Two of these line the V of a welding chuck's jaw and touch the pipe.

The jaw gives a flat seat at 60° to the line of closing, with one M8 tapped hole, 12.5 mm of thread. Measured from that hole, the pad may reach 25 mm toward the V's corner, 28 mm away from it, 23 mm up and 28 mm down. When the jaws are shut, the plane midway between them lies 20 mm in front of the hole, measured along the line of closing; the pad has to stay behind it, and the seat's far end leans toward it.

Pipe presses with up to 7 kN square to the face. Large pipe bears on the far edge instead and adds 2 kN along the seat. The pad must not dig into steel pipe, must pass welding current, and gets hot and spattered. It is a wear part, changed on site. We need 160 a year.

Brass is softer than the pipe, so the pad takes the marks, and it conducts well. C360 also mills quickly from flat bar.

The pad is 45 × 45 mm, close to the room above the hole, for a long line of contact on the pipe. The shut jaws settle the thickness. The far edge comes forward by 21.5 × sin 30° + 10 × cos 30° = 19.4 mm, so 10 mm leaves 0.6 mm to the middle plane.

One countersunk M8 screw holds it and can be changed with a hexagon key. The sink is cut so that the head lies 0.5 mm below the face, away from the pipe. The 2 kN along the seat is left to the screw's clamping and the friction under the pad, so no dowel is fitted.

The front edges have 1 mm chamfers, because large pipe bears there, and the corners a 2 mm radius.

The part in CadQuery (millimetres):

```python
"""Inner pad."""

import cadquery as cq

METRIC = {6: (1.0, 5.0, 6.6), 8: (1.25, 6.8, 9.0), 10: (1.5, 8.5, 11.0), 12: (1.75, 10.2, 13.5), 16: (2.0, 14.0, 17.5), 20: (2.5, 17.5, 22.0)}
SUNK = {6: (13.44, 3.72, 4), 8: (17.92, 4.96, 5)}
PAD_H = 45
PAD_R = 2
PAD_EDGE = 1
INNER_PAD_L = 45
INNER_PAD_T = 10
INNER_SCREW = 8
PAD_SUNK = 0.5
length = INNER_PAD_L
thickness = INNER_PAD_T
screw = INNER_SCREW
places = [0]

result = (
    cq.Workplane("XY")
    .box(length, PAD_H, thickness, centered=(True, True, False))
    .edges("|Z")
    .fillet(PAD_R)
    .faces(">Z")
    .edges()
    .chamfer(PAD_EDGE)
    .faces(">Z")
    .workplane(origin=(0, 0, thickness))
    .pushPoints([(x, 0) for x in places])
    .cskHole(METRIC[screw][2], SUNK[screw][0] + 2 * PAD_SUNK, 90)
)
```
